Our pool robot must weigh only a few newtons under water, and part of the lift has to come from the space under its hinged lid. Please design the piece that fills it: at least 2.5 N of lift before its own weight, for good, at 2.5 m depth in chlorinated or salt water.

Heights are from the pool floor, lengths from the wheel axle, forward positive. The lid's sculpted inner surface is given; its roof lies at roughly 222 to 233 mm over the middle of the filter basket. The basket's cover has a grip 70 mm wide across the robot, 41 mm behind the axle, with its top at 190 mm. The basket is only held by its own weight, so your piece should also stop it from floating up once the lid is shut. It travels with the lid, which opens 100° forward. We need 20,000 a year.

Lift needs volume that never soaks up water, so this is rigid closed-cell foam, made in a shut mould. A hollow plastic float would need a sealed seam for the same job.

The top follows the lid's inner surface at 0.1 mm, which leaves room for adhesive and wastes no height. The underside is flat at 192 mm. That is 2 mm above the basket's grip: the lid shuts freely, yet the basket can rise only 2 mm.

The block is 114 mm wide and runs from 76 mm behind the axle to 12 mm ahead of it, so it spans the grip well on both sides. With about 39 mm of mean height it displaces roughly 0.37 litres, or about 3.7 N. The sides lean 2°, so that it leaves the mould easily, and the upright corners have a 14 mm radius. The flat underside is also the mould's parting face.

CAD program (build123d, mm):

```python
"""Lid float. It also keeps the basket from floating up."""

import math
from build123d import *

WALL = 2.8
CORNER = (-155, 203)  # lid, top cap, side panel and rear shell meet here
SEAM_LEAN = 35
LID_NET = [
    [(133, -119, 142), (117, -137, 168), (94, -162, 199), (83, -182, 226), (69, -186, 232), (60, -187, 234), (54, -186, 233), (34, -186, 232), (0, -185, 232)],
    [(128, -114, 142), (115, -119, 170), (97, -130, 204), (85, -137, 231), (69, -137, 235), (62, -136, 234), (56, -135, 234), (35, -135, 233), (0, -134, 233)],
    [(124, -109, 142), (112, -98, 169), (96, -85, 202), (84, -77, 226), (70, -72, 228), (62, -70, 225), (57, -68, 240), (37, -67, 237), (0, -67, 236)],
    [(122, -104, 142), (110, -76, 164), (96, -41, 194), (86, -21, 220), (75, -11, 226), (65, -11, 214), (61, -2, 235), (41, 4, 235), (0, 4, 234)],
    [(123, -99, 142), (109, -59, 159), (98, -12, 181), (88, 23, 204), (81, 35, 213), (73, 41, 202), (68, 51, 212), (43, 55, 213), (0, 53, 211)],
    [(123, -94, 142), (111, -51, 151), (100, -4, 164), (90, 34, 176), (83, 55, 181), (79, 64, 178), (71, 70, 179), (42, 74, 180), (0, 75, 179)],
    [(122, -89, 142), (111, -49, 142), (99, -8, 142), (84, 26, 142), (74, 45, 142), (70, 53, 142), (62, 57, 142), (38, 62, 142), (0, 64, 142)],
]
X = Vector(1, 0, 0)
Y = Vector(0, 1, 0)
SEAM = Plane((0, *CORNER), X, Y.rotate(Axis.X, SEAM_LEAN))
KEEP = Mode.INTERSECT


def tan(degrees):
    return math.tan(math.radians(degrees))


def outline(points, radius=0):
    wire = Wire.make_polygon(points)
    return wire.fillet_2d(radius, wire.vertices()) if radius else wire


def grown(points, by):
    """A polygon with every side moved outward; by is one size, or one for each side."""
    count = len(points)
    by = by if isinstance(by, list) else [by] * count
    spin = math.copysign(1, sum(a[0] * b[1] - a[1] * b[0] for a, b in zip(points, points[1:] + points[:1])))
    normals = [Vector(b[1] - a[1], a[0] - b[0]).normalized() * spin for a, b in zip(points, points[1:] + points[:1])]
    out = []
    for k, (x, y) in enumerate(points):
        m, n, s, t = normals[k - 1], normals[k], by[k - 1], by[k]
        cross = m.X * n.Y - m.Y * n.X
        out.append((x + (s * n.Y - t * m.Y) / cross, y + (t * m.X - s * n.X) / cross))
    return out


def between(plane, *levels):
    """A straight loft through polygons, each (height, points) or (height, points, corner radius)."""
    return Solid.make_loft([plane.offset(level[0]) * outline(*level[1:]) for level in levels], ruled=True)


def faceted(plane, *levels):
    """A body of flat faces through polygons (height, points) whose sides are parallel."""
    rings = [[plane.from_local_coords((*point, height)) for point in points] for height, points in levels]
    sides = [(a[k - 1], a[k], b[k], b[k - 1]) for a, b in zip(rings, rings[1:]) for k in range(len(a))]
    return Solid(Shell([Face(outline(corners)) for corners in (rings[0], *sides, rings[-1])])).fix()


def drafted(plane, points, start, end, draft=1.0, radius=0):
    """A prism that has its outline at start, and narrows toward end."""
    less = abs(end - start) * tan(draft)
    if radius:
        return between(plane, (start, points, radius), (end, grown(points, -less), radius - less))
    return faceted(plane, (start, points), (end, grown(points, -less)))


def box_2d(x, y):
    return [(x[0], y[0]), (x[1], y[0]), (x[1], y[1]), (x[0], y[1])]


def on_spline(points, t):
    """The point at t (0 to 1) of the cubic B-spline with these control points."""
    spans = len(points) - 3
    knots = [0] * 3 + [k / spans for k in range(spans + 1)] + [1] * 3
    first = min(max(int(t * spans), 0), spans - 1)
    d = [tuple(p) for p in points[first:first + 4]]
    for r in (1, 2, 3):
        for j in range(3, r - 1, -1):
            f = (t - knots[first + j]) / (knots[first + j + 4 - r] - knots[first + j])
            d[j] = tuple(a + f * (b - a) for a, b in zip(d[j - 1], d[j]))
    return d[3]


def sheet(net, depth):
    """The surface of a control net, depth under its show face; a net that ends at x = 0 is mirrored."""
    if net[0][-1][0] == 0:
        net = [row + [(-x, y, z) for x, y, z in row[-2::-1]] for row in net]
    rows, columns, step, grid = 4 * (len(net) - 2), 4 * (len(net[0]) - 2), 1e-4, []
    for i in range(rows + 1):
        here, ahead = ([on_spline(column, i / rows + du) for column in zip(*net)] for du in (0, step))
        grid.append([])
        for j in range(columns + 1):
            p, pu, pv = (Vector(on_spline(line, j / columns + dv)) for line, dv in ((here, 0), (ahead, 0), (here, step)))
            grid[-1].append((p, ((pu - p) / step).cross((pv - p) / step).normalized()))
    p, normal = grid[rows // 2][columns // 2]
    inward = depth * math.copysign(1, normal.dot(Vector(0, -130, 100) - p))
    sections = [Wire([Edge.make_spline([p + n * inward for p, n in row], parameters=list(range(columns + 1)))]) for row in grid]
    return Shell.make_loft(sections).faces()[0]


def behind(net, depth, pull, reach=250):
    """All that a net's surface hides, seen along the pull of the lid's own mould."""
    return Solid.extrude(sheet(net, depth), -pull * reach)


FLOAT_Z = 192

with BuildPart() as foam:
    add(drafted(Plane.XY, box_2d((-57, 57), (-76, 12)), FLOAT_Z, 240, 2, 14))
    add(behind(LID_NET, WALL + 0.1, SEAM.z_dir), mode=KEEP)

result = foam.part
```
